The second shaft of a clock's gear train runs in plain 2.0 mm holes in two brass plates, each 1.5 mm thick, with 32 mm between their inner faces. Oil sinks leave about 1 mm of each hole as bearing. A steel pinion with a reamed 2.5 mm bore is to be fast on the shaft, from 5.5 to 11.2 mm behind the front plate's inner face. A great wheel pushes on this pinion 9.25 mm behind that face, with up to 44 N. The shaft turns about once in two hours on the going side, and faster in bursts on the strike side. It must run for years on a drop of oil and never bind between the plates. 40,000 are needed a year.

With 44 N acting near the front plate, the bending moment is 44 x 10 x 23.5/33.5 = 309 N·mm. A 2.52 mm body sees about 200 MPa and bends by 0.06 mm at the mesh. A 2 mm body would bend by 0.15 mm, too much for module 0.7 teeth.

The front pivot carries 31 N. At 1.95 mm diameter on 1 mm of bearing that is 16 MPa, slow and oiled. I use 42CrMo4, headed from wire, hardened, and ground on body and pivots, so that the brass hole wears and not the pivot.

The body is 31.7 mm long, which leaves 0.3 mm of end play. The pivots have 0.05 mm of play and end about level with the plates' outer faces.

The body is 0.02 mm over the pinion's bore, for a press fit. At each end a taper, 0.4 mm long and 0.1 mm deep a side, starts the pinion straight.

The part in FreeCAD (millimetres):

```python
"""Second arbor."""

import FreeCAD as App
import Part
from FreeCAD import Vector

GAP = 32
END_PLAY = 0.3
TIGHT = 0.02
PIVOT_PLAY = 0.05
LEAD = 0.1
SECOND_HOLE = 2
SECOND_D = 2.5
BODY = GAP - END_PLAY


def pivoted(d, hole):
    return END_PLAY / 2 - 1.6, [(hole - PIVOT_PLAY, 1.6), (d + TIGHT, BODY), (hole - PIVOT_PLAY, 1.6)]


SECOND_ARBOR = pivoted(SECOND_D, SECOND_HOLE)
SEATS = [1]


def profile(turned, seats=(), edge=0.15):
    """The outline (radius, z) of a stepped piece, both ends chamfered; the steps in seats rise from a thinner neighbour by a taper."""
    z, steps, points = turned[0], turned[1], []
    for k, (d, length) in enumerate(steps):
        r, end = d / 2, z + length
        points += [(r - LEAD, z), (r, z + 4 * LEAD)] if k in seats and steps[k - 1][0] < d else [(r, z)]
        points += [(r, end - 4 * LEAD), (r - LEAD, end)] if k in seats and steps[k + 1][0] < d else [(r, end)]
        z = end
    (r0, z0), (r1, z1) = points[0], points[-1]
    return [(r0 - edge, z0), (r0, z0 + edge), *points[1:-1], (r1, z1 - edge), (r1 - edge, z1)]


outline = profile(SECOND_ARBOR, SEATS)

points = [Vector(r, 0, z) for r, z in [(0, outline[0][1]), *outline, (0, outline[-1][1])]]
face = Part.Face(Part.makePolygon(points + points[:1]))
result = face.revolve(Vector(0, 0, 0), Vector(0, 0, 1), 360)
Part.show(result)
```
